Two shielded data cables lie side by side on a panel's metal shelf. Their folded-back screens must be pressed on it as an earth bond. Datum: shelf top z = 0, midpoint between the cables x = y = 0, cables along y; mm.

- Cables at x ±7.95, each anywhere from 5.5 to 7.5 across; the two may differ.
- One M3 thread in the shelf at the datum; pan head 5.6 across.
- The same arrangement repeats every 31.8 along x.
- Free length along the cables: y -8 to 6. Free height: 28.
- Keep at least 10 N on the thinnest cable, without cutting a screen.
- A separate tie takes the cables' pull.
- Bare metal contact, dry indoors, for the panel's life.
- 180,000 a year.

A rigid bridge would rest on the thicker cable and leave the other loose. Each cable therefore gets its own spring wing, and one screw in the middle holds both.

Stainless spring steel 301, 0.4 thick and 10 wide, needs no plating and stays bright where it touches the screen. It is formed in a progressive die and tumbled, so the edges don't cut. Inside radii are 1.6, four thicknesses.

Each wing climbs at x 4.3 to a height of 10, runs out to x 15.2, drops, and turns back inward over the cable. This long path makes a soft spring in little width. The pressing part is a shallow inverted V with its peak at x 8.3. Its underside rests at most 5.0 above the shelf, so even a 5.5 cable lifts it. A 7.5 cable reaches in to x 4.2 and the inner leg's outside is at 4.5, so the leg moves that cable 0.3 outward, to just under the peak.

I estimate 11 N and 49 N; both need testing. Over both wings it is 30.8 wide, which leaves 1.0 to the next clamp.

The 49 N acts 6.9 from the outer leg and stresses the strip there to about 1,270 MPa. Ordinary full-hard 301 yields from 965 MPa: a thick cable would set the wing, and a thin one laid there later could get less than 10 N. The strip is therefore ordered harder, with a proof stress of at least 1,300 MPa. Its bend lines run across the rolling direction, because so hard a strip cracks more easily when they run along it. This leaves only 2% in hand. The 11 N must be tested after a 7.5 cable has been clamped.

The part in OpenSCAD (millimetres):

```openscad
// Cable clamp. Presses the screens of two cables on the bare zinc of the shelf.

$fn = 96;

SCREW_HOLE = 3.4;
// Strip: 301 with a proof stress of at least 1,300 MPa, bend lines across the rolling direction
CLAMP_T = 0.4;
CLAMP_W = 10;
CLAMP_R = 1.6;
WING_X = [4.3, 15.2];
WING_Z = 10;
WING = [[WING_X[0], CLAMP_T / 2], [WING_X[0], WING_Z], [WING_X[1], WING_Z], [WING_X[1], 4.3], [8.3, 5.2], [5.8, 4.2]];

eps = 0.01;

function reversed(list) = [for (i = [len(list) - 1 : -1 : 0]) list[i]];

function direction(p, q) = (q - p) / norm(q - p);

function normal(d) = [-d.y, d.x];

// One side of a bent strip, at a distance to the left of its middle line; radius is that of the middle line.
function side(points, distance, radius) =
    let (
        last = len(points) - 1,
        first_dir = direction(points[0], points[1]),
        last_dir = direction(points[last - 1], points[last])
    )
    [
        points[0] + normal(first_dir) * distance,
        for (i = [1 : last - 1])
            let (
                d = direction(points[i - 1], points[i]),
                e = direction(points[i], points[i + 1]),
                turn = atan2(cross(d, e), d * e),
                setback = radius * tan(abs(turn) / 2),
                r = sign(turn) * radius,
                centre = points[i] - d * setback + normal(d) * r,
                steps = ceil(abs(turn) / 360 * $fn)
            )
            for (j = [0 : steps])
                let (a = atan2(d.y, d.x) + turn * j / steps)
                centre - [-sin(a), cos(a)] * (r - distance),
        points[last] + normal(last_dir) * distance
    ];

// Section of a bent strip, from the corners of its middle line.
module bent(points, thickness, radius) {
    // up one side of the strip and back down the other
    polygon(concat(
        side(points, thickness / 2, radius + thickness / 2),
        reversed(side(points, -thickness / 2, radius + thickness / 2))
    ));
}

// An outline from its right half.
function mirrored(half) = concat(half, [for (p = reversed(half)) [-p.x, p.y]]);

module clamp() {
    difference() {
        rotate([90, 0, 0])
            linear_extrude(height = CLAMP_W, center = true)
                bent(mirrored(reversed(WING)), CLAMP_T, CLAMP_R);
        translate([0, 0, -eps])
            cylinder(d = SCREW_HOLE, h = CLAMP_T + 2 * eps);
    }
}

clamp();
```
